We need the lengthwise member that carries the mast of a 4 t die cart, one on each side of the centre; 24 a year. All sizes are from the cart's front face (y) and the floor (z).

It runs from the bumper's rear face at y 25 to the rear plate at y 1,805, on a belly plate whose top is at z 70. The bumper ends at z 235. The driver's floor lies on the member at z 285, from y 1,344. Two cross members, 20 thick and z 70 to 235, pass through its line at y 860 to 880 and 1,230 to 1,250. They can be slotted from above, down to z 150.

The mast stands against its outer face from y 1,328 to 1,478 and brings in a couple of about 32 kN m. Hoses and cables cross at y 740, 960 to 1,080 and 1,600 to 1,745, between z 101 and 195.

The mast's couple sets the section. I take 25 mm S355 plate, 215 mm high, laser-cut: at 24 a year one flat blank with every opening in it needs no tooling.

Under the mast the web stays whole. Alone it would see 32,000,000 / (25 x 215² / 6) = 166 MPa.

Two slots, 22 mm wide and open below, rise to z 150 and drop over the cross members. The 2 mm of play allows for plate thickness. A slot leaves only 135 mm of web, which alone would see 421 MPa under the full couple, above yield. So the rib must be welded to the cross members and the belly plate, which close the section again.

Three windows from z 100 to 200 pass the hoses and cables. Their 25 mm corner radii avoid sharp notches. The top edge slopes down at the front to meet the bumper at z 235.

CAD program (FreeCAD, mm):

```python
"""Main rib, drawn lying flat: x is the cart's y, y is the height z above the floor, and the plate's thickness runs up from z = 0."""

import FreeCAD as App
import Part
from FreeCAD import Vector

HEAVY = 25
THICK = 20
PLATE = 10
LENGTH = 1815
GROUND = 60
BACK = LENGTH - PLATE
BELLY = GROUND + PLATE
BUMPER_TOP = 235
RIB_TOP = 285
CROSS_YS, HALVING, SLOT_PLAY = (860, 1230), 150, 1  # plate to EN 10029 runs up to 1.3 over
RIB_WINDOWS = ((690, 830), (930, 1180), (1580, 1780))
WINDOW_Z = (100, 200)


def window(x0, x1, y0, y1, radius):
    block = Part.makeBox(x1 - x0, y1 - y0, HEAVY, Vector(x0, y0, 0))
    if radius:
        upright = [e for e in block.Edges if e.BoundBox.ZLength > HEAVY / 2]
        block = block.makeFillet(radius, upright)
    return block


def rib_openings():
    openings = []
    for y in CROSS_YS:
        openings.append(window(y - SLOT_PLAY, y + THICK + SLOT_PLAY, BELLY, HALVING, 0))
    for y0, y1 in RIB_WINDOWS:
        openings.append(window(y0, y1, *WINDOW_Z, 25))
    return openings


corners = [(HEAVY, BELLY), (BACK, BELLY), (BACK, RIB_TOP), (68, RIB_TOP), (HEAVY, BUMPER_TOP)]
outline = Part.makePolygon([Vector(x, y, 0) for x, y in corners + corners[:1]])
part = Part.Face(outline).extrude(Vector(0, 0, HEAVY))
for opening in rib_openings():
    part = part.cut(opening)

result = part
Part.show(result)
```
